Design the guard for a hand winch that hangs under a launch rail. It keeps fingers and sand away from drum and rope.

Datum: the rail's underside above the drum's axis; x rearward, depths downward.

- Winch housing: x −57 to 18, 47 wide, up to 31 deep. The drum's axis is 16 deep.
- Left side of the housing: M4 threads at x −22, depths 8 and 22.
- Right side: an M4 screw at x −51 and an M5 screw at x −32, both 8 deep, pass through the guard. A bush flange of 24 mm stands out at the drum's axis.
- The rope, 2.5 mm thick, comes in from the rear, about 4.5 to 6.5 mm below the rail as the drum fills.
- A brake case lies against the right side, 25 mm from centre, so nothing may stand out further.
- The guard is fitted from below after drum and bushes. Beyond handling it carries the clamping of the two screws on the right: the M4 holds the brake case against the guard, and the M5 the stud of the brake's pawl, 12 mm across. That pawl holds the rope's pull.
- 100 are needed each year.

The gap between the housing's side and the brake case is 1.5 mm, and that sets the sheet. I use aluminium 5052-H32, which folds well at an inside radius of 2.25 mm. One laser-cut blank with four folds makes a tray 50 mm wide, without tools of its own; it is then anodised.

The floor slopes down to the rear, where the drum needs depth, and reaches 43 mm below the rail. The rear flap stops about 9.5 mm short of the rail's underside, and the rope enters through that gap.

In the right cheek a 25 mm slot runs from the drum's axis out through the top edge. The tray can therefore be pushed up past the bush's flange. Screw holes are 0.5 mm over size, which takes up the tolerance of the folds.

The right cheek is clamped under the pawl's stud. An M5 screw pulls with some 5 kN, and on a ring of 12 by 5.5 mm, or 89 mm², that is 56 MPa; the sheet yields only above 160 MPa. A plastic guard would creep there and let the pawl's stud work loose.

CAD program (build123d, mm):

```python
"""Winch cover, lying on its floor.

The origin is the outer corner of floor and front flap, 65 ahead of the drum's axis and 24 below the rail.
x runs rearward along the floor, which slopes down by 13 degrees once fitted; y is to the right, z square to the floor.
The sizes below count x from the rail's front end, where the drum's axis is at 640, and z up from the rail's underside.
"""

import math
from build123d import *

rail_w = 50
winch_at = (640, -16)
drum_bush = (20, 6, 24, 2)
pawl_at = (-32, 8)
case_screw_x = 589
cover_screws, cover_t = ((618, -8), (618, -22)), 1.5
cover_side = [(552, -0.5), (575, -24), (662, -44), (666, -0.5)]
SIDES = (-1, 1)  # left, right


def sin(degrees):
    return math.sin(math.radians(degrees))


def cos(degrees):
    return math.cos(math.radians(degrees))


def seat(origin, z_dir, x_dir=None):
    """The place whose z axis points along z_dir."""
    return Plane(origin=origin, x_dir=x_dir, z_dir=z_dir).location


def upright(y=0, x=0, z=0):
    """The place of a flat piece that is drawn as x and z."""
    return seat((x, y, z), (0, -1, 0), (1, 0, 0))


def spot(place, x=0, y=0, z=0):
    return (place * Pos(x, y, z)).position


def way(place, x=0, y=0, z=0):
    return spot(place, x, y, z) - spot(place)


def block(x0, x1, y0, y1, z0, z1):
    return Solid.make_box(abs(x1 - x0), abs(y1 - y0), abs(z1 - z0), Plane((min(x0, x1), min(y0, y1), min(z0, z1))))


def whole(half):
    """A section's outline from its right half."""
    return [*half, *((-y, z) for y, z in reversed(half))]


COVER = seat((cover_side[1][0], 0, cover_side[1][1]), (cover_side[1][1] - cover_side[2][1], 0, cover_side[2][0] - cover_side[1][0]),
             (cover_side[2][0] - cover_side[1][0], 0, cover_side[2][1] - cover_side[1][1]))
rope_notch = (28, 9)
pawl_pivot = Vector(winch_at) + Vector(pawl_at)
side_threads = [*((x, -1, z, 4) for x, z in cover_screws), (case_screw_x, 1, pawl_pivot.Y, 4), (pawl_pivot.X, 1, pawl_pivot.Y, 5)]  # x, side, z, d
cover_points = [Vector(p.X, p.Z) for p in (spot(COVER.inverse(), x, 0, z) for x, z in cover_side)]
cover_bend_r = 2.5 * cover_t  # outside
cover_flaps = [(cover_points[a] - cover_points[b]).normalized() for a, b in ((0, 1), (3, 2))]
cover_flap_lengths = [(cover_points[0] - cover_points[1]).length - 2, (cover_points[3] - cover_points[2]).length - rope_notch[1]]
cover_angles = [math.degrees(math.acos(side * run.X)) for side, run in zip(SIDES, cover_flaps)]
cover_setbacks = [cover_bend_r * sin(a / 2) / cos(a / 2) for a in cover_angles]
cover_flat = (cover_setbacks[0], cover_points[2].X - cover_setbacks[1])


def cover_cheek(side):
    """A side of the cover above its bend, as x and z."""
    with BuildSketch() as cheek_face:
        Polygon(*cover_points, align=None)
        with Locations((0, cover_bend_r)):
            Rectangle(300, 20, align=(Align.CENTER, Align.MAX), mode=Mode.SUBTRACT)
        for at, d in ((spot(COVER.inverse(), x, 0, z), d) for x, hand, z, d in side_threads if hand == side):
            with Locations((at.X, at.Z)):
                Circle(d / 2 + 0.25, mode=Mode.SUBTRACT)
        if side > 0:  # for the drum's bush
            shaft, up = spot(COVER.inverse(), winch_at[0], 0, winch_at[1]), way(COVER.inverse(), z=15)
            SlotCenterPoint((shaft.X + up.X, shaft.Z + up.Z), (shaft.X, shaft.Z), drum_bush[2] + 1, mode=Mode.SUBTRACT)
    return cheek_face.sketch.face()


half, r, t = rail_w / 2, cover_bend_r, cover_t
with BuildPart() as cover:
    add(block(*cover_flat, r - half, half - r, 0, t))
    for side, x, angle, run, length, setback in zip(SIDES, cover_flat, cover_angles, cover_flaps, cover_flap_lengths, cover_setbacks):
        edge = Face(Wire.make_polygon([(x, y, z) for y, z in whole([(half - r, 0), (half - r, t)])]))
        bend = Axis((x, 0, r), (0, -side, 0))
        revolve(edge, bend, angle)
        extrude(edge.rotate(bend, angle), length - setback, dir=(run.X, 0, run.Y))
    for side in SIDES:
        y = side * (half - r)
        edge = Face(Wire.make_polygon([(cover_flat[0], y, 0), (cover_flat[1], y, 0), (cover_flat[1], y, t), (cover_flat[0], y, t)]))
        revolve(edge, Axis((0, y, r), (side, 0, 0)), 90)
        extrude(upright(side * half) * cover_cheek(side), t, dir=(0, -side, 0))

result = cover.part
```
